- Keeps a motor coil off the end of its steel tooth and guides the wire while it is wound. One sits on each end of each of 12 teeth: 144,000 a year.
- Datum: the stack's end face, on the tooth's centre line; radii from the motor's axis.
- Tooth: 10 mm wide; the coil's slot runs from radius 41.5 to 53.5 mm. A 2.5 mm hole in the yoke at radius 56 mm can locate the part.
- Slot linings along both flanks stand 2 mm out of the stack.
- Coil: 40 turns of 1.06 mm wire, laid by a needle. It builds up 4.7 mm at its inner end and 7.4 mm at its outer end.
- The rotor turns inside radius 40 mm. There is 14 mm of room above the stack.
- Class F winding on a 540 V inverter, dipped in varnish.

The part needs a smooth seat for the wire and a wall at each end of the coil. At 144,000 a year it is moulded, in glass-filled PA6 that stands the wire's pull, and drawn straight off the stack's face.

The saddle is 3 mm high and as wide as the tooth, with 2 mm corners so that the wire isn't bent sharply. The coil's outer end reaches 3 + 7.4 = 10.4 mm, so both cheeks are 12 mm high. They are 17 mm wide inside and 25 mm outside, as the coil widens outward.

The cheeks stand 0.05 mm beyond the slot at each end, so the linings' ends pass between them. The inner one ends at radius 40.25 mm, clear of the rotor.

A hollow below leaves 1.5 mm of saddle over the steel and avoids a thick lump. A tapered peg, 2.44 mm at its root, locates the part until the coil traps it.

The model, in OpenSCAD:

```openscad
// Tooth insulator. Sits on the end of the tooth on +x: a saddle for the wire between two cheeks, and a peg in the yoke.

$fn = 96;

TOOTH_W = 10;
SHOE_AT = 41.5;
YOKE_AT = 53.5;
PEG_AT = 56;
PEG_HOLE = 2.5;
// tooth insulator
SADDLE_H = 3;
CHEEK_H = 12;
CHEEK_T = 1.2;

inner = SHOE_AT - 0.05;
outer = YOKE_AT + 0.05;
eps = 0.01;

// A block between two pairs of sizes, its sides leaning in by taper degrees.
module span(u0, u1, v0, v1, h, taper) {
    u = u1 - u0;
    v = v1 - v0;
    lean = 2 * h * tan(taper);
    translate([(u0 + u1) / 2, (v0 + v1) / 2, 0])
        linear_extrude(height = h, scale = [(u - lean) / u, (v - lean) / v])
            square([u, v], center = true);
}

// The same with round corners, as a cutter that opens the face at z = 0.
module pocket(u0, u1, v0, v1, radius, h, taper) {
    hull()
        for (x = [u0 + radius, u1 - radius], y = [v0 + radius, v1 - radius])
            translate([x, y, -eps])
                cylinder(h = h + eps,
                         r1 = radius + eps * tan(taper),
                         r2 = radius - h * tan(taper));
}

module saddle() {
    translate([inner - 0.5, 0, 0])
        rotate([90, 0, 90])
            linear_extrude(height = outer - inner + 1)
                difference() {
                    offset(r = 2)
                        square([TOOTH_W - 4, 2 * SADDLE_H - 4], center = true);
                    translate([-TOOTH_W, -2 * SADDLE_H])
                        square([2 * TOOTH_W, 2 * SADDLE_H]);
                }
}

module insulator() {
    difference() {
        union() {
            saddle();
            // cheeks
            span(inner - CHEEK_T, inner, -8.5, 8.5, CHEEK_H, 0.6);
            span(outer, outer + CHEEK_T + 0.2, -12.5, 12.5, CHEEK_H, 0.6);
            // peg and its arm
            span(outer + 0.5, PEG_AT + 2, -2.5, 2.5, 1.5, 1);
            translate([PEG_AT, 0, -2.5])
                cylinder(h = 2.5 + eps, r1 = PEG_HOLE / 2 - 0.15, r2 = PEG_HOLE / 2 - 0.03);
        }
        pocket(inner + 0.8, outer - 0.8, 1.6 - TOOTH_W / 2, TOOTH_W / 2 - 1.6,
               0.8, SADDLE_H - 1.5, 2);
    }
}

insulator();
```
